- Joins gear and propeller of one rotor in a toy quadcopter, and passes the lift down to the gear.
- Datum: underside of the gear, z 0, propeller upward.
- Gear: acetal hub 2.7 mm high, 1.96 mm bore.
- Two oil-filled bronze bushes, 2.00 mm bore, at z 3.2 to 5.2 and z 20.5 to 22.5.
- Propeller adapter: acetal, starts at z 22.5 and takes the shaft up to z 30, in a bore of 1.92 mm to z 25.5 and 1.88 mm above. It is pressed on last.
- Assembly: with the gear already on, the shaft goes up through both bushes and mustn't scratch them.
- Below the gear, 2 mm is free.
- Loads: 5 mN·m at 5,900 rpm, 6.4 if the rotor jams, 0.45 N lift, and 50 N sideways at the propeller hub, z 36.5, without bending.
- Grass, damp. 400,000 a year.

The sideways knock settles the material. From the upper bush to the hub is 14 mm, so 50 N makes 700 N·mm. A 1.96 mm shaft has a section modulus of 0.74 mm³, which gives 950 MPa. Stainless 420 hardened to 50 HRC yields at about 1,350 MPa and stands the damp.

At 400,000 a year it is headed from wire. The 3.2 mm head, 0.7 mm thick, pushes on the gear from below, so the lift doesn't hang on the gear's press fit. Above it a 2.5 mm knurl, 2.04 mm over its crests, drives the gear.

The journal is ground to 1.96 mm, 0.04 mm under the bushes. The top 4.5 mm is knurled for the adapter, but grinding runs on over it and takes the crests down to 1.96 mm as well. That end can then pass both bushes without scoring them. The shaft ends at z 30, tapered to start the adapter.

CAD program (FreeCAD, mm):

```python
"""Rotor shaft. Headed under the gear, knurled for gear and adapter, hardened; the journal is ground on over the tip's knurl, which must pass the bushes."""

import math

import FreeCAD as App
import Part
from FreeCAD import Vector

LEAD_IN = 0.3
GEAR_HUB_H = 2.7
BUSH_BORE = 2
PRESS = 0.08
JOURNAL_D = BUSH_BORE - 0.04
KNURL_D = JOURNAL_D + PRESS
SHAFT_L = 30
SHAFT_HEAD_D = 3.2
SHAFT_HEAD_H = 0.7
HEAD_FILLET = 0.3
GEAR_SEAT_L = GEAR_HUB_H - 0.2

# The head's lower rim is rounded
fillet_x = SHAFT_HEAD_D / 2 - HEAD_FILLET
fillet_z = -SHAFT_HEAD_H + HEAD_FILLET
fillet_start = Vector(fillet_x, 0, -SHAFT_HEAD_H)
fillet_mid = Vector(fillet_x + HEAD_FILLET * math.sqrt(0.5), 0, fillet_z - HEAD_FILLET * math.sqrt(0.5))
fillet_end = Vector(SHAFT_HEAD_D / 2, 0, fillet_z)
rim = Part.Arc(fillet_start, fillet_mid, fillet_end).toShape()

# Both knurls are drawn plain, at their crests
outline = Part.makePolygon([
    fillet_end,
    Vector(SHAFT_HEAD_D / 2, 0, 0),
    Vector(KNURL_D / 2, 0, 0),
    Vector(KNURL_D / 2, 0, GEAR_SEAT_L),
    Vector(JOURNAL_D / 2, 0, GEAR_SEAT_L),
    Vector(JOURNAL_D / 2, 0, SHAFT_L - LEAD_IN),
    Vector(JOURNAL_D / 2 - 0.2, 0, SHAFT_L),
    Vector(0, 0, SHAFT_L),
    Vector(0, 0, -SHAFT_HEAD_H),
    fillet_start,
])
profile = Part.Face(Part.Wire([rim] + outline.Edges))
shaft = profile.revolve(Vector(0, 0, 0), Vector(0, 0, 1), 360)

result = shaft
Part.show(result)
```
